- The part by which an overhead hoist lifts a wafer pod: 250 N upwards.
- Datum: wafers' axis, y rearwards; heights from the load port's plane.
- Hoist side, SEMI E47.1: 142 square, underside at 330, top at 338, centring cone 35 across at 45°. V notches 5.7 deep: front at x −50, 0, 30; right at y 0; back at x −50, 0; left at y −30, 0.
- Hoist fingers need the space under the plate from 52 outwards.
- Pod roof: four bosses at height 327, at (±27, ±27), with pilots for 3.5 x 25 screws. Ribs rise to 315; those at y ±27 reach 326 within x ±36.
- Roof holes at (±30, 8), 8.6 narrowing to 8.2, run through bosses that also end at 327, 15.8 across there, and must be closed airtight. Below them the wafer cassette's top has 8.05 sockets with floors at 300.5, and has to be held from here by M4 screws that come up.
- It must fit one way only, wear well and pass charge.
- Washed; 50,000 a year.

Hoist fingers rub on it at every lift and charge has to pass, hence dissipative PEEK. Injection moulding gives the notches and cone at no extra work.

The plate is 3.5 thick. A 122 square rim and crossed ribs on top bring it to the full 8 height, which stiffens it without a thick section. Each of four screws takes 250/4 = 63 N, with its head seated at height 334.5.

Two spigots, 26.5 long and 8.4 tapering to 7.85, pass through the roof. They are closed, so air can't get past their M4 threads, and a groove at each root holds an O-ring. They sit 8 behind the axis: turned any other way, the flange doesn't go on.

A round neck, 100 across, hangs below the plate and stops short of the roof, so water runs out. Holes in the corners and the cone drain the top, but not the two cores above the spigots. These are 4 across, 17.5 deep and blind, keep 0.2 ml of water each, and have to be blown dry after every wash.

The part in CadQuery (millimetres):

```python
"""Robot flange."""

from math import radians, tan
import cadquery as cq

DRAFT = 1
FIT_DRAFT = 0.6
PLATE = 3
DRAIN = 3
CLEAR = 4.4
BOSS = 8.5
PEEK_SCREW = 4
TAP_DEPTH = 9.5
TAP_DRILL = 3.3
DRILL_DEPTH = 11.5
SPIGOT_D = 8
RING_BORE = 11
RING_GROOVE = 2
RING_DEPTH = 1.15
RING_BOSS = 18
DRUM_Z = 302.5
FLANGE_W, FLANGE_Z, FLANGE_TOP, SEAT_Z, NECK_R, CONE_D = 142, 330, 338, 327, 50, 35
NOTCHES, NOTCH_DEPTH = [(0, 30, -50), (0,), (0, 50), (0, 30)], 5.7  # front, right, back, left
ROOF_SCREWS, ROOF_HEAD_Z = [(x, y) for x in (27, -27) for y in (27, -27)], 334.5
ROOF_SPIGOTS, SPIGOT_Z = [(30, 8), (-30, 8)], DRUM_Z - 2  # off centre, so that the flange fits one way only
ROOF_RIB_Z = 315


def rect(width, height, radius=0):
    sketch = cq.Sketch().rect(width, height)
    return sketch.vertices().fillet(radius).reset() if radius else sketch


def turned(*points):
    """A solid of revolution through (r, z) points."""
    return cq.Workplane("XZ").polyline(points).close().revolve(360, (0, 0, 0), (0, 1, 0))


def boss(d, z0, z1, draft=DRAFT):
    """A round boss or pocket, d across at z0, that narrows toward z1."""
    r = d / 2 - abs(z1 - z0) * tan(radians(draft))
    return turned((0, z0), (d / 2, z0), (r, z1), (0, z1))


def bore(d, z0, z1):
    """A straight hole, or a pin."""
    return cq.Workplane("XY", origin=(0, 0, z0)).circle(d / 2).extrude(z1 - z0)


def drafted(outline, z0, z1, draft=DRAFT):
    """A pad, rib or pocket with that outline at z0, that narrows toward z1."""
    plane = cq.Plane((0, 0, z0), (1, 0, 0), (0, 0, z1 - z0))
    return cq.Workplane(plane).placeSketch(outline).extrude(abs(z1 - z0), taper=draft)


def ring(r0, r1, z0, z1):
    """A round rib, r0 to r1 at z0, that thins toward z1."""
    lean = abs(z1 - z0) * tan(radians(FIT_DRAFT))
    return turned((r0, z0), (r1, z0), (r1 - lean, z1), (r0 + lean, z1))


def tapped_hole():
    """The M4 thread for a PEEK screw, from z = 0 upward."""
    r, drill = PEEK_SCREW / 2, TAP_DRILL / 2
    return turned((0, 0), (r, 0), (r, TAP_DEPTH), (drill, TAP_DEPTH), (drill, DRILL_DEPTH), (0, DRILL_DEPTH + 1))


def ring_groove():
    """An O-ring's groove, above z = 0. The ring is stretched over its inner wall, and so stays in."""
    r = RING_BORE / 2 + 0.1
    return turned((r, -0.5), (r + RING_GROOVE, -0.5), (r + RING_GROOVE, RING_DEPTH), (r, RING_DEPTH))


def spigot(length, d=SPIGOT_D):
    """A locating peg with a lead-in, from z = 0 upward."""
    r = d / 2 - length * tan(radians(FIT_DRAFT))
    return turned((0, 0), (d / 2, 0), (r, length - 0.5), (r - 0.5, length), (0, length))


half, top, tip = FLANGE_W / 2, FLANGE_Z + 3.5, FLANGE_TOP - 10
outline = cq.Sketch().rect(FLANGE_W, FLANGE_W).vertices().chamfer(12).reset()
for side, notches in enumerate(NOTCHES):
    turn = cq.Location((0, 0, 0), (0, 0, 1), 90 * side)
    places = [turn * cq.Location((x, -half, 0)) for x in notches]
    outline = outline.push(places).regularPolygon(NOTCH_DEPTH, 4, mode="s").reset()

flange = (
    drafted(outline, FLANGE_Z, top)
    .union(drafted(rect(122, 122, 10), top, FLANGE_TOP))
    .cut(drafted(rect(117, 117, 7.5), FLANGE_TOP, top))
    .union(drafted(rect(120, 2.4), top, FLANGE_TOP))
    .union(drafted(rect(2.4, 120), top, FLANGE_TOP))
    .union(ring(NECK_R - PLATE, NECK_R, FLANGE_Z, ROOF_RIB_Z + 1))  # the neck stops short of the roof, and drains
    .union(turned((0, FLANGE_TOP), (CONE_D / 2 + 1, FLANGE_TOP), (CONE_D / 2 + 1.2, FLANGE_Z + 3), (CONE_D / 2 - 2, FLANGE_Z + 2), (CONE_D / 2 - 9, tip - 2.5), (0, tip - 2.5)))
    .cut(boss(CONE_D, FLANGE_TOP, tip, 45))
)
for x, y in ROOF_SCREWS:
    flange = (
        flange.union(boss(BOSS + 1, FLANGE_Z, SEAT_Z).translate((x, y, 0)))
        .union(boss(BOSS + 1, top, ROOF_HEAD_Z).translate((x, y, 0)))
        .cut(bore(CLEAR, SEAT_Z, ROOF_HEAD_Z).translate((x, y, 0)))
    )
for x, y in ROOF_SPIGOTS:  # two closed spigots pass through the roof, locate the flange and hold the cassette's top
    peg = spigot(SEAT_Z - SPIGOT_Z, SPIGOT_D + 0.4).rotate((0, 0, 0), (1, 0, 0), 180)
    flange = (
        flange.union(boss(RING_BOSS, FLANGE_Z, SEAT_Z).translate((x, y, 0)))
        .cut(ring_groove().translate((x, y, SEAT_Z)))
        .union(peg.translate((x, y, SEAT_Z)))
        .cut(tapped_hole().translate((x, y, SPIGOT_Z)))
        .cut(boss(4, top, SPIGOT_Z + DRILL_DEPTH + PLATE + 1).translate((x, y, 0)))
    )
drains = cq.Workplane("XY", origin=(0, 0, FLANGE_Z)).rarray(104, 104, 2, 2).circle(DRAIN).extrude(top - FLANGE_Z)
flange = flange.cut(drains).cut(bore(DRAIN, tip - 2.5, tip))

result = flange
```
